Five bass strings end at this part, which stands on the flat front of a 42 mm mahogany body. 6,000 a year.

Datum: the saddle line on the wood, at the middle string; Y runs toward the head, X to the treble side. It may cover Y −60 to 30.

Strings lie 16.5 mm apart. Each is up to 3.3 mm thick and ends in a 6 mm ball, which must be held near Y −35, about 5 mm above the wood. Each pulls 190 N and, at the usual saddle positions, rises toward its saddle at 16 to 27°. Together they lift with about 350 N.

The saddles are barrels 8 mm thick and 16.3 mm long, side by side, each centred 2.3 mm to the treble side of its string. They slide from Y 2 to −14 on set screws whose tips stand 4.5 mm above the wood, and must not drift sideways. An M3 screw from behind moves each one. It lies 4.6 mm to the treble side of the string, at heights of 10, 11, 11.3, 11 and 10 mm from bass to treble, and tilts as the saddle is raised or lowered by 1.5 mm.

Floor, rear wall and side rails in one piece suit zinc die casting at 6,000 a year; the wall's holes are drilled afterwards, and the whole is plated.

The floor is 4.5 mm thick, where the saddles' screws stand. The rear wall is 14.5 mm high and, with its draft, 4.4 mm thick at the floor and 4 mm at the top. Its 4 mm string holes stop the 6 mm balls. Each string leaves its hole over a 6 mm ramp, because the hole reaches below the floor's surface. The upper holes are 3.6 mm, so an M3 screw can tilt.

The saddle row is 82.3 mm wide and the rails stand 82.6 mm apart at the floor, which keeps it in line. The base is centred 2.3 mm to the treble side, like the saddle row.

Four countersunk holes for 4 mm wood screws lie 4.7 mm in front of the wall, because the strings lift there. Even so, zinc creeps under lasting load, and the plate's long-term strength needs a test.

The part in FreeCAD (millimetres):

```python
"""Bridge base."""

import math

import FreeCAD as App
import Part
from FreeCAD import Vector

STRING_PITCH = 16.5
BRIDGE_X = [STRING_PITCH * (i - 2) for i in range(5)]
SADDLE_ACTION = 4.4
CLEAR = {2.5: 3, 4: 4.5}
NECK_FACE = 2
BOARD_T, BOARD_R = 7, 430
CROWN = NECK_FACE + BOARD_T
FRET_H = 1.2
BASE_W, BASE_FRONT, BASE_BACK, BASE_T, WALL_T, WALL_H, RAIL_T, RAIL_H = 88, 16, -35, 4.5, 4.5, 14.5, 2.5, 8
SADDLE_D = 8
GROOVE_DEPTH = 0.7
SADDLE_SHIFT = 2.3
LENGTH_SCREW_X = 2.3
BRIDGE_SCREWS = [(x + SADDLE_SHIFT + STRING_PITCH / 2, BASE_BACK + WALL_T + 4.7) for x in BRIDGE_X[:-1]]  # close to the wall that the strings lift
ANCHOR_Z = 5.4
ANCHOR_HOLE = 4
WALL_HOLE = 3.6
RAMP_L = 6

Y_AXIS = Vector(0, 1, 0)
Z_AXIS = Vector(0, 0, 1)


def fret_top(x):
    return CROWN + FRET_H - x * x / (2 * BOARD_R)


def saddle_z(i):
    return round(fret_top(BRIDGE_X[i]) + SADDLE_ACTION + GROOVE_DEPTH - SADDLE_D / 2, 1)


def yz_prism(profile, half_width):
    points = [Vector(-half_width, y, z) for y, z in profile]
    face = Part.Face(Part.makePolygon(points + points[:1]))
    return face.extrude(Vector(2 * half_width, 0, 0))


def tapered_block(width, depth, radius, height, taper):
    """Block with round corners, centred on the Z axis, that narrows upwards by taper degrees."""
    inset = height * math.tan(math.radians(taper))

    def slab(length, half_width):
        half = length / 2
        return yz_prism([(-half, 0), (half, 0), (half - inset, height), (inset - half, height)], half_width)

    x, y = width / 2 - radius, depth / 2 - radius
    parts = [slab(width, y).rotated(Vector(0, 0, 0), Z_AXIS, 90)]
    for i, (cx, cy) in enumerate([(x, y), (-x, y), (-x, -y), (x, -y)]):
        center = Vector(cx, cy, 0)
        corner = Part.makeCone(radius, radius - inset, height, center, Z_AXIS, 90)
        parts.append(corner.rotated(center, Z_AXIS, 90 * i))
    return slab(depth, x).multiFuse(parts).removeSplitter()


def bridge_casting():
    wall = BASE_BACK + WALL_T
    base = tapered_block(BASE_W + 0.6, BASE_FRONT - BASE_BACK, 2.5, WALL_H, 1)
    base = base.translated(Vector(SADDLE_SHIFT, (BASE_FRONT + BASE_BACK) / 2, 0))
    # the rails fall from the rear wall
    above_rails = yz_prism(
        [(wall, WALL_H), (wall + 6, RAIL_H), (BASE_FRONT - 6, RAIL_H), (BASE_FRONT, BASE_T),
         (BASE_FRONT + 1, WALL_H)],
        BASE_W,
    )
    room = tapered_block(BASE_W - 2 * RAIL_T - 0.4, 60, 1, WALL_H, -1.5)
    room = room.translated(Vector(SADDLE_SHIFT, wall + 60 / 2, BASE_T))
    floor = min(room.Faces, key=lambda face: face.CenterOfMass.z)
    room = room.makeFillet(0.5, floor.Edges)
    base = base.cut(above_rails).cut(room)

    # each string rises from its hole along a ramp
    ramp = yz_prism(
        [(wall, BASE_T + 1), (wall, ANCHOR_Z - ANCHOR_HOLE / 2 - 0.2), (wall + RAMP_L, BASE_T),
         (wall + RAMP_L, BASE_T + 1)],
        ANCHOR_HOLE / 2 + 0.2,
    )
    for x in BRIDGE_X:
        base = base.cut(ramp.translated(Vector(x, 0, 0)))

    for x, y in BRIDGE_SCREWS:
        top = Vector(x, y, BASE_T)
        base = base.cut(Part.makeCylinder(CLEAR[4] / 2, BASE_T + 1, top, -Z_AXIS))
        base = base.cut(Part.makeCone(4, 0, 4, top, -Z_AXIS))
    return base


WALL_HOLES = {ANCHOR_HOLE: [(x, ANCHOR_Z) for x in BRIDGE_X],
              WALL_HOLE: [(x + SADDLE_SHIFT + LENGTH_SCREW_X, saddle_z(i)) for i, x in enumerate(BRIDGE_X)]}

base = bridge_casting()
for d, holes in WALL_HOLES.items():
    for x, z in holes:
        base = base.cut(Part.makeCylinder(d / 2, WALL_T + 0.5, Vector(x, BASE_BACK, z), Y_AXIS))

result = base.removeSplitter()
Part.show(result)
```
